The front of a swimming robot has a cast housing with an upright face that turns, at z = 169, into a face leaning back by 27°. A fairing is wanted over its upper part. Here y runs aft from the robot's foremost plane and z up from its keel, in mm.

- The housing's upright face is at y = 26, its top at z = 210; its side walls leave 270.4 between them.
- Two M4 threads in the upright face at x = ±68, z = 203.
- On the leaning face, a window's clamping bar and its screws must be covered; the bar's top is 2 mm under the fairing's outer plane.
- The camera behind the window needs the view below z = 120 free.
- Another fairing sits above z = 214; from y = 15 aft, a foam float sits above z = 211.
- It carries the owner's badge.
- Only knocks load it. Explosive vapour, so no static charge. 20 a year.

No load but knocks, an awkward section and twenty a year: I print it in carbon-filled PA12, which also bleeds off charge.

The outside runs parallel to the housing's two faces, upright down to z = 191 and then at 27°. It ends at z = 121, just above the free view. Over the window's bar the foot thins to 1.8 mm, which leaves 0.2 mm over the bar. The width of 269.6 mm gives 0.4 mm on each side.

Behind the face, three pockets, 11 mm deep, save powder and weight. Between them stay solid columns 30 mm wide for the two M4 screws, whose heads sit 13 mm deep, in two rounded scallops.

The badge has a recess of 48 × 44 mm, 3 mm deep. Its floor comes within 0.8 mm of the middle pocket's lower edge; that is the thinnest place, and the badge covers it.

The model, in build123d:

```python
"""Brow."""

import math
from build123d import *

def sin(degrees):
    return math.sin(math.radians(degrees))


def cos(degrees):
    return math.cos(math.radians(degrees))


def tan(degrees):
    return math.tan(math.radians(degrees))


def both(points):
    """The points and their mirror images, with the first coordinate negated."""
    return [(side * p[0], *p[1:]) for p in points for side in SIDES]


SIDES = (1, -1)  # port, starboard
CLEAR = {3: 3.4, 4: 4.5, 5: 5.5, 6: 6.6, 10: 11}
STERN = 1309
FRAME_T = 10
BULKHEAD_Y = (482, 962, STERN - FRAME_T)  # front faces
TUNNEL_Y = (308, 1205)
TOP_SEAMS = (15, 176, 446, 800, BULKHEAD_Y[1], TUNNEL_Y[1], 1390)
NOSE_SLOPE, BROW_KINK_Z, BROW_SEAM_Z, BROW_HALF, BROW_FOOT_S = 27, 191, 214, 134.8, 78.5
NOSE_TOP = 210
NOSE_FRONT = 26
GLASS_N = 5
GLASS_T = 8
GLASS_S = (72, 198.5)
SEAT_N = GLASS_N + GLASS_T
BAR_FOOT = 9
BAR_OVER = 3
SCALLOP_X, SCALLOP_R, BROW_SCREW_Z, BROW_SEAT_Y = 68, 9, 203, 13
DOWN = (Align.CENTER, Align.CENTER, Align.MAX)
ACROSS = Plane(origin=(0, 0, 0), x_dir=(1, 0, 0), z_dir=(0, -1, 0))  # sketches in x, z


def shape(points):
    """A polygon; a third number rounds that corner."""
    with BuildSketch() as sketch:
        Polygon(*[p[:2] for p in points], align=None)
        for x, y, radius in [p for p in points if len(p) > 2]:
            fillet(sketch.vertices().sort_by_distance((x, y, 0))[0], radius)
    face = sketch.face()
    return face if face.normal_at().Z > 0 else -face


def window(x, y, width, height, radius=12):
    return shape([(x + i * width / 2, y + j * height / 2, radius) for i, j in ((-1, -1), (1, -1), (1, 1), (-1, 1))])


def prism(face, plane, start, end, mode=Mode.ADD):
    """Extrudes a flat outline between two heights over a plane."""
    extrude(plane.offset(start) * face, amount=end - start, dir=plane.z_dir, mode=mode)


def on(points, normal=(0, 0, 1)):
    """Places on a face with that outward normal."""
    return [Location(Plane(origin=p, z_dir=normal)) for p in points]


def drilled(places, d, depth):
    with Locations(*places):
        Cylinder(d / 2, depth, align=DOWN, mode=Mode.SUBTRACT)


SLOPE = Plane(origin=(0, 0, BROW_KINK_Z), x_dir=(1, 0, 0), z_dir=(0, -cos(NOSE_SLOPE), -sin(NOSE_SLOPE)))
BAR_SCREW_S = (GLASS_S[0] - 0.5 - BAR_FOOT / 2, GLASS_S[1] + 0.5 + BAR_FOOT / 2)


def on_slope(s, n):
    return s * sin(NOSE_SLOPE) + n * cos(NOSE_SLOPE), BROW_KINK_Z - s * cos(NOSE_SLOPE) + n * sin(NOSE_SLOPE)


def slope_z(y, n):
    return BROW_KINK_Z - (y - n / cos(NOSE_SLOPE)) / tan(NOSE_SLOPE)


def scallop(start, shoulder, tip):
    """The two upright grooves in the brow: round from start to shoulder, and running out at tip."""
    with BuildPart() as groove:
        with BuildSketch(Plane.XZ):
            with BuildLine():
                Polyline((0, tip), (0, start), (SCALLOP_R, start), (SCALLOP_R, shoulder))
                TangentArc((SCALLOP_R, shoulder), (0, tip), tangent=(0, shoulder - start))
            make_face()
        revolve(axis=Axis.Z)
    return [Pos(x, -1) * groove.part for x in (-SCALLOP_X, SCALLOP_X)]


lip, step = GLASS_N - BAR_OVER - 0.2, BAR_SCREW_S[0] - BAR_FOOT / 2 - 0.5
outline = [(0, BROW_SEAM_Z - 0.3), (0, BROW_KINK_Z), on_slope(BROW_FOOT_S, 0), on_slope(BROW_FOOT_S, lip), on_slope(step, lip), on_slope(step, SEAT_N - 0.2),
           (NOSE_FRONT, slope_z(NOSE_FRONT, SEAT_N - 0.2)), (NOSE_FRONT, NOSE_TOP), (TOP_SEAMS[0], NOSE_TOP), (TOP_SEAMS[0], BROW_SEAM_Z - 0.3)]
with BuildPart() as brow:
    prism(shape(outline), Plane.YZ, -BROW_HALF, BROW_HALF)
    prism(window(0, -36, 48, 44, 2), SLOPE, -3, 0, Mode.SUBTRACT)  # recess for the badge
    for x, width in ((0, 104), *both([(106, 48)])):  # pockets
        prism(window(x, 188, width, 36, 4), ACROSS, -NOSE_FRONT, -15, Mode.SUBTRACT)
    add(scallop(BROW_SEAM_Z - 3, BROW_SEAM_Z - 5, 195), mode=Mode.SUBTRACT)
    screws = on(both([(SCALLOP_X, 0, BROW_SCREW_Z)]), (0, -1, 0))
    drilled(screws, 8, BROW_SEAT_Y)
    drilled(screws, CLEAR[4], NOSE_FRONT)

result = brow.part
```
